- Lower end stop for a sprung sliding block that carries a tow pin. One sits on each of two guide rods.
- Datum: top of the washer at the rod's foot, outside diameter 20.
- Rod diameter 10. The return spring around it has an inside diameter of 16.8 and goes solid at 31.
- The block's underside is 89.5 above the datum with the pin up and 39.5 with it down. It must pass that lower point freely, then stop before the spring is solid. Its rod hole is 10.3.
- Load: a person standing on the pin, 1,000 N over both rods.
- Quantity: 400 a year.

The space between rod and spring is a ring, so a piece of precision tube does the job with two saw cuts. I take S235, tumbled and zinc plated.

At 14 mm outside and 11 mm inside it has 0.5 mm of room to the rod and 1.4 mm to the spring, so neither binds. Its end still bears on the block all round the 10.3 mm hole.

The length is 38 mm. That leaves 1.5 mm below the block's normal low point, and 7 mm before the spring closes.

The section is 59 mm², so 500 N gives 8.5 MPa. Strength doesn't decide the 1.5 mm wall; the gap does.

CAD program (build123d, mm):

```python
"""Stop sleeve."""

from functools import cache
from build123d import *

PIN_STROKE = 50
BUSHING_LENGTH = 59
PIN_BRIDGE, PIN_BRIDGE_Z = (100, 8), 283
HEAD_PLATE = (150, 97, 8)
PIN_BLOCK = (100, 56.5, 15)
BLOCK_TOP = PIN_BRIDGE_Z + PIN_BRIDGE[1] - BUSHING_LENGTH - 0.5
BLOCK_Z, HEAD_Z = BLOCK_TOP - PIN_BLOCK[2], PIN_BRIDGE_Z - HEAD_PLATE[2]
GUIDE_LENGTH = 150
PIN_SPRING_Z = HEAD_Z - GUIDE_LENGTH + 2
SLEEVE_D, SLEEVE_WALL, SLEEVE_LENGTH = 14, 1.5, BLOCK_Z - PIN_SPRING_Z - PIN_STROKE - 1.5


def boss(d, z0, z1, places=(Location(),), mode=Mode.ADD):
    with Locations(*(place * Pos(0, 0, (z0 + z1) / 2) for place in places)):
        Cylinder(d / 2, abs(z1 - z0), mode=mode)


def holes(places, d, depth=None):
    with Locations(*places):
        Hole(d / 2, depth)


@cache
def make_stop_sleeve():
    with BuildPart() as part:
        boss(SLEEVE_D, 0, SLEEVE_LENGTH)
        holes([Location()], SLEEVE_D - 2 * SLEEVE_WALL)
    return part.part


result = make_stop_sleeve()
```
